This connector stands a drone's leg on its landing skid. Both are 18 mm tubes, and their axes meet at the datum.

- The skid runs through level. The leg rises square to it but leans 23 degrees inward, seen along the skid.
- The leg's end is 11 mm from the datum. Its M3 cross-hole, parallel to the skid, is at 26.
- The skid has an M3 cross-hole at the datum, square to both tubes.
- M3 x 30 bolts with 7 mm washers and lock nuts are used throughout the gear.
- The ground is 14 mm below the datum, under a 28 mm foam sleeve on the skid. The foam starts 21 mm from the datum, toward the skid's nearer end.
- A hard landing puts up to 590 N upward through a leg.
- Bent tubes are changed in the field. Mud, fertiliser; 1,200 a year.

The lean needs no angle in the part. A square tee turned 23 degrees on the round skid gives it, so one moulding serves all four corners. At 1,200 a year a mould pays, and PA6-GF30 is stiff and doesn't corrode.

The skid sleeve is 36 long and 24 across, so it stays 2 mm off the ground. The leg's sleeve is 23 across and reaches up to 38, which gives the leg a seat 27 deep. Bores are 18.2 with a lead-in, so tubes push in by hand. The leg's end stands on the seat's floor: 590 x cos 23° over 53 mm² of an 18 x 1 tube is 10 MPa, and the bolt is spared.

Flat pads, 24.4 apart, seat the washers on the round sleeves. The mould parts through both bores' axes with three slides, and the bolt holes are drilled in a jig. Glass-filled nylon bears a sharp inside corner badly under shocks, so the corner where the sleeves meet has a radius of 1.5 mm, over half the leg sleeve's 2.4 mm wall. It is still the place to watch in drop tests.

The part in FreeCAD (millimetres):

```python
"""Skid tee. The skid runs along y, the leg stands along z."""

import FreeCAD as App
import Part
from FreeCAD import Vector

M3_CLOSE = 3.2
LEAD_IN = 0.5
GEAR_BORE = 18.2
TEE_D, TEE_L, TEE_H, TEE_SEAT, TEE_BOLT = 24, 36, 38, 11, 26
TEE_FILLET = 1.5  # where the sleeves meet, over half the leg sleeve's wall
GEAR_GRIP, GEAR_PAD_D = 24.4, 7.5  # over the flat pads under the washers of each cross bolt


def rod(start, end, d, end_d=None):
    """A cylinder, or with end_d a cone, between two points."""
    run = end - start
    if end_d:
        return Part.makeCone(d / 2, end_d / 2, run.Length, start, run)
    return Part.makeCylinder(d / 2, run.Length, start, run)


X = Vector(1, 0, 0)
Y = Vector(0, 1, 0)
Z = Vector(0, 0, 1)


def lead_in(mouth, way):
    """The lead-in of a seat for a gear tube."""
    return rod(mouth, mouth + way * LEAD_IN, GEAR_BORE + 2 * LEAD_IN, GEAR_BORE)


def bolt_pads(middle, way):
    """The two flat seats of a cross bolt."""
    return [rod(middle, middle + way * (s * GEAR_GRIP / 2), GEAR_PAD_D + 2, GEAR_PAD_D) for s in (1, -1)]


def bolt_hole(middle, way):
    """The hole of a cross bolt, right through."""
    return rod(middle - way * GEAR_GRIP, middle + way * GEAR_GRIP, M3_CLOSE)


def skid_tee_body():
    skid = rod(Y * (TEE_L / 2), Y * (-TEE_L / 2), TEE_D)  # this way round, the cylinder's seam lies underneath, clear of the fillet
    leg = rod(Vector(0, 0, 0), Z * TEE_H, TEE_D - 1)
    tee = skid.fuse(leg).removeSplitter()
    corner = [e for e in tee.Edges if isinstance(e.Curve, Part.BSplineCurve)]
    tee = tee.makeFillet(TEE_FILLET, corner)  # before the skid bolt's pads, which cross this corner
    return tee.fuse(bolt_pads(Vector(0, 0, 0), X) + bolt_pads(Z * TEE_BOLT, Y)).removeSplitter()


def skid_tee_seats():
    return [
        rod(Y * (TEE_L / 2), Y * (-TEE_L / 2), GEAR_BORE),
        lead_in(Y * (TEE_L / 2), Y * -1),
        lead_in(Y * (-TEE_L / 2), Y),
        rod(Z * TEE_H, Z * TEE_SEAT, GEAR_BORE),
        lead_in(Z * TEE_H, Z * -1),
    ]


tee = skid_tee_body()
tee = tee.cut(skid_tee_seats())
tee = tee.cut([bolt_hole(Vector(0, 0, 0), X), bolt_hole(Z * TEE_BOLT, Y)])

result = tee
Part.show(result)
```
